A tilting cradle carries an air-released chuck. Its left pivot must also bring the air across and take the clamp's pull. Distances are from the cheek's inner face, outward.

- Cradle cheek: 0 to 12 mm, bore 16 mm; the pivot turns with it.
- Friction washer: 1.6 mm thick, bore 16.5 mm.
- Fixed upright: 13.6 to 34.6 mm, bore 16 mm. An 8.5 mm air gallery crosses this bore at 24.1 mm.
- Outside the upright: a 2 mm washer for M8, then a clamping lever with an M8 thread 13 mm deep.
- Inside the cheek: an elbow fitting with a 5 mm long M5 thread feeds the chuck's 4 mm hose.
- Air at 6 bar, at any tilt from -15° to 90°.
- Clamp pull 1,400 N.
- 25 a year.

Air and clamp pull share one axis, so this is one turned piece: a 22 mm head inside the cheek, a 16 mm body and an M8 stud. 303 turns cleanly and does not rust in damp air.

The first 11.5 mm is 0.03 mm over size and presses into the cheek. The rest is 15.95 mm and turns in the upright. The body ends 0.5 mm short of the upright's face, so the lever clamps the upright and not the pivot.

A groove 4 mm wide meets the gallery at any tilt. A 3 mm cross hole and a 4.2 mm bore lead from it to the M5 thread in the head. O-ring grooves lie 6.5 mm to each side, which keeps them 1.25 mm clear of the gallery's edge. Their 13.5 mm root squeezes a 1.5 mm cord by 0.25 mm.

The solid stud is the weakest section: 1,400 N over 36.6 mm² is 38 MPa.

The model, in CadQuery:

```python
"""Air trunnion. Takes the chuck's air from the upright into the cradle at any tilt; the clamp lever sits on its stud."""

import cadquery as cq

LEAD = 0.5  # lead-in chamfer
PRESS = 0.03  # interference, on diameter
DRILL_POINT = 0.3  # of the drill's diameter
PITCH = {5: 0.8}
UPRIGHT_THICK = 21
CRADLE_CHEEK, CRADLE_WASHER = 12, 1.6

# the left trunnion
UNION_D = 16
UNION_HEAD, UNION_HEAD_LENGTH = 22, 3
UNION_STUD, UNION_STUD_D = 11, 8
UNION_GROOVE = (11, 4)
UNION_SEAL_ROOT, UNION_SEAL_GROOVE, UNION_SEALS = 13.5, 2, 6.5
UNION_WASHER_THICK = 2

AIR_M, AIR_BORE, AIR_PORT = 5, 2.5, 7

UNION_AIR = CRADLE_CHEEK + CRADLE_WASHER + UPRIGHT_THICK / 2  # along the left trunnion, from under its head
UNION_FACE = UNION_AIR + UPRIGHT_THICK / 2
UNION_TIP = UNION_FACE + UNION_WASHER_THICK + UNION_STUD


def union_grooves():
    """(root diameter, middle, width) of the air's groove and of a seal's on each side of it."""
    return [
        (UNION_GROOVE[0], UNION_AIR, UNION_GROOVE[1]),
        *[(UNION_SEAL_ROOT, UNION_AIR + side * UNION_SEALS, UNION_SEAL_GROOVE) for side in (-1, 1)],
    ]


def union_section():
    """Half a section about z, as (radius, z)."""
    end = UNION_FACE - LEAD
    head, stud = UNION_HEAD / 2, UNION_STUD_D / 2
    seat, journal = (UNION_D + PRESS) / 2, (UNION_D - 0.05) / 2
    return [
        (0, -UNION_HEAD_LENGTH),
        (head - LEAD, -UNION_HEAD_LENGTH),
        (head, -UNION_HEAD_LENGTH + LEAD),
        (head, 0),
        (seat, 0),
        (seat, CRADLE_CHEEK - LEAD),
        (journal, CRADLE_CHEEK),
        (journal, end - LEAD),
        (journal - LEAD, end),
        (stud, end),
        (stud, UNION_TIP - LEAD),
        (stud - LEAD, UNION_TIP),
        (0, UNION_TIP),
    ]


body = cq.Workplane("XZ").polyline(union_section()).close().revolve(360, (0, 0, 0), (0, 1, 0))

for root, middle, width in union_grooves():
    groove = cq.Workplane("XY", origin=(0, 0, middle - width / 2)).circle(UNION_D).circle(root / 2).extrude(width)
    body = body.cut(groove)

# air bore, up from the head
core = AIR_M - PITCH[AIR_M]
bore_end = UNION_AIR + AIR_BORE
bore = (
    cq.Workplane("XZ")
    .polyline([
        (0, -UNION_HEAD_LENGTH),
        (core / 2, -UNION_HEAD_LENGTH),
        (core / 2, bore_end),
        (0, bore_end + DRILL_POINT * core),
    ])
    .close()
    .revolve(360, (0, 0, 0), (0, 1, 0))
)
body = body.cut(bore)

# cross hole, through the air's groove
cross = (
    cq.Workplane("YZ", origin=(-UNION_GROOVE[0] / 2, 0, UNION_AIR))
    .circle((AIR_BORE + LEAD) / 2)
    .extrude(UNION_GROOVE[0])
)
body = body.cut(cross)

# thread of the air port
port = cq.Workplane("XY", origin=(0, 0, -UNION_HEAD_LENGTH)).circle(AIR_M / 2).extrude(AIR_PORT)
result = body.cut(port)
```
